At each end of a solar cleaning robot a toothed belt runs in a space that is open below. Fingers must be kept out of it, and blown sand must not collect there.

Positions: Y outward from the end plate's face, X from the centre, Z from the module frames.

- Fixing: two tapped M5 holes in the plate at X ±80, Z 29.
- Belt and pulley rims start 8 from the plate; their lowest point is at Z 34.5. The pulleys' hubs, 33 mm in diameter about Z 60, fill the space up to the plate. Round each hub, the heads of the bearing's screws stand 5 out from the plate and reach down to Z 36.7.
- The cover's end wall is at Y 64, its side walls at X ±227.8. The cover's lower edge is at Z 18.
- Bolt heads on the guide wheels below reach up to Z 9.
- It comes off for belt changes, with the cover already removed.
- No load but its own weight and handling. Rain, grit, sun.
- Quantity: 600 a year.

This is a floor under the belt, hung from two screws. A single bend in 1.5 mm 5052 makes it, and bare aluminium stands the weather.

The floor lies at Z 18, level with the cover's lower edge. That is 9 mm above the bolt heads and 15 mm below the pulleys. It is 448 mm wide and reaches to Y 62, so it stops 2 mm short of the end wall and about 4 mm short of the sides: too little for a finger, enough to fit without scraping.

Eight slots of 40 x 5 mm, 50 mm apart, let sand fall through, and a finger does not pass a 5 mm slot. The leg rises to Z 35 flat against the plate. With the screw heads it stands out only 4.3 mm, inside the 8 mm before the pulley rims begin, and it ends below the hubs and 1.7 mm below the bearing screws' heads. Once two screws are out, the guard is lowered by 5 mm, so that its leg passes under the pulley rims, and draws off outward.

The model, in build123d:

```python
"""Belt guard. Closes the belts' room from below, and lets sand fall through. Its leg lies on the plate at Y = 0."""

from build123d import *

HOOD_W = 460
HOOD_FOOT = 18
COVER_Y = 1750
PLATE_Y = 1675
END_PLATE_T = 10
PLATE_OUT = PLATE_Y + END_PLATE_T
GUARD_T, GUARD_SCREW_X, GUARD_SCREW_Z, GUARD_TOP, GUARD_SLOTS = 1.5, 80, 29, 35, (50, 8)
CLEAR = {3: 3.2, 4: 4.5, 5: 5.5, 6: 6.6, 8: 9}  # clearance holes
UP = Rot(0, 0, 0)
INWARD = Rot(90, 0, 0)
SIDES = (-1, 1)


def at(x, y, z, axis=UP, turn=0):
    return Pos(x, y, z) * axis * Rot(0, 0, turn)


def flange(middle, out, fold, width, t, leg, ears=0):
    """A square bend of inner radius t and its straight leg. It starts at an edge of the sheet's inner face, runs on toward out and turns toward fold; ears widen the leg."""
    root = Plane(middle, x_dir=out, z_dir=Vector(out).cross(Vector(fold)))
    with BuildPart() as folded:
        with BuildSketch(Plane(middle, x_dir=root.z_dir, z_dir=out)):
            with Locations((0, t / 2)):
                Rectangle(width, t)
        revolve(axis=Axis(root.origin + root.y_dir * t, root.z_dir), revolution_arc=90)
        with Locations(root.location * Pos(0, t) * Rot(0, 0, 90) * Pos(leg / 2, -1.5 * t)):
            Box(leg, t, width + 2 * ears)
    return folded.part


GUARD_SCREWS = [(s * GUARD_SCREW_X, GUARD_SCREW_Z) for s in SIDES]

bend, w, reach = 2 * GUARD_T, HOOD_W - 12, COVER_Y - PLATE_OUT - 3
with BuildPart() as guard:
    with BuildSketch(Plane.XY.offset(HOOD_FOOT)) as floor:
        with Locations((0, bend)):
            Rectangle(w, reach - bend, align=(Align.CENTER, Align.MIN))
        fillet(floor.vertices().group_by(Axis.Y)[-1], 3)
        with Locations((0, (reach + bend) / 2)):
            with GridLocations(GUARD_SLOTS[0], 0, GUARD_SLOTS[1], 1):
                SlotOverall(40, 5, 90, mode=Mode.SUBTRACT)
    extrude(amount=GUARD_T)
    add(flange((0, bend, HOOD_FOOT + GUARD_T), (0, -1, 0), (0, 0, 1), w, GUARD_T, GUARD_TOP - HOOD_FOOT - bend))
    with Locations(*[at(x, 0, z, INWARD) for x, z in GUARD_SCREWS]):
        Hole(CLEAR[5] / 2)

result = guard.part
```
